Tablets leave a press down an open steel chute that slopes at 42.5° through the cabinet, past oily moving parts. Where it runs inside, the chute needs closing on top, so that no oil drips in and no hand reaches through it to the punches. Distances run down the slope from the upper end of the chute's floor. The side walls are 1.52 mm thick and stand 69 mm apart inside. Their top edges are straight from 3 to 420 mm, 42.5 mm above the floor's upper face. Tablets 12 mm across drop in above the 3 mm mark. The cabinet's outer face cuts the top edges at 221 mm. The chute's upper end is open toward the punches, which run about 50 mm from it. The closure is never removed, and gets washed with the chute. Yearly need: 80.

Nothing has to open here, so the simplest closure is a strip with one fold, welded in. I use 316L, 1.52 mm thick like the walls, so that both melt evenly at the seam. The laser cuts it to shape, a press brake folds it, and it is passivated with the chute.

The strip is 69 mm wide and lies between the walls, flush with their top edges. The seams are then on the outside, where they can be reached, and 41 mm of height stays free for the tablets as far as the lip.

It runs from 6 to 225 mm. The upper end leaves the drop opening free. The fold at the lower end passes the cabinet's outer face by 1.4 mm, so no gap is left inside. Beyond that the chute stays open, and the operator can see and take the tablets. A flat strip alone wouldn't keep hands from the punches: they are only about 275 mm up a mouth 41 mm high, and ISO 13857 asks for 850 mm. So the lower end has a lip, folded down 23 mm below the strip, and 18 mm stays free above the floor. Up to 20 mm, 120 mm is enough, which leaves 2 mm for errors in folding and welding, and the 12 mm tablets still pass. The lip's sides are welded to the walls from the open end of the chute. Corners of 1 mm radius take off the points.

The model, in OpenSCAD:

```openscad
// Chute lid. Closes the chute inside the cabinet, and keeps oil from the tablets.
// The lip at its lower end keeps hands from the lower punches.
// Drawn in its place in the press: the origin is on the ground, under the turret's axis

$fn = 96;

SHEET = 1.52;
PLATE = 3.04;
DECK_Z = 1038;
UNDER_DECK = DECK_Z - PLATE;
CHUTE_Y = -210;
CHUTE_W = 72;
CHUTE_ANGLE = 42.5;
CHUTE_TOP = [-272, 1001.5];     // x, z
CHUTE_LID = [6, 225];           // start and end, down the chute
MOUTH = 18;                     // height left free between the chute's floor and the lip; 20 at most
DROP_X = -294;

// Height of the side walls' top edges above the underside of the chute's floor, square to it
CHUTE_TAB = (CHUTE_TOP[0] - (DROP_X - 10)) * sin(CHUTE_ANGLE)
          + (UNDER_DECK - 2 * SHEET - CHUTE_TOP[1]) * cos(CHUTE_ANGLE);

half = CHUTE_W / 2 - SHEET;

module rounded(u0, u1, v0, v1, r) {
    offset(r = r) offset(delta = -r)
        translate([u0, v0]) square([u1 - u0, v1 - v0]);
}

// A sheet that runs along x and is folded down at x = u, with its upper face at z = w.
// The fold's inner radius is the sheet's thickness
module folded_sheet(u, w, t = SHEET) {
    rotate([90, 0, 0])
        linear_extrude(height = CHUTE_W, center = true)
            difference() {
                rounded(0, u, 0, w, 2 * t);
                rounded(-10, u - t, -10, w - t, t);
            }
}

// x runs down the chute, z stands square to its floor
module chute_floor() {
    translate([CHUTE_TOP[0], CHUTE_Y, CHUTE_TOP[1]])
        rotate([0, CHUTE_ANGLE, 180])
            children();
}

chute_floor()
    intersection() {
        folded_sheet(CHUTE_LID[1], CHUTE_TAB);
        // the strip's outline, from above
        linear_extrude(height = CHUTE_TAB + 10)
            rounded(CHUTE_LID[0], CHUTE_LID[1] + 10, -half, half, 1);
        // the lip's outline, from the lower end
        rotate([90, 0, 90])
            linear_extrude(height = CHUTE_LID[1] + 10)
                rounded(-half, half, SHEET + MOUTH, CHUTE_TAB + 10, 1);
    }
```
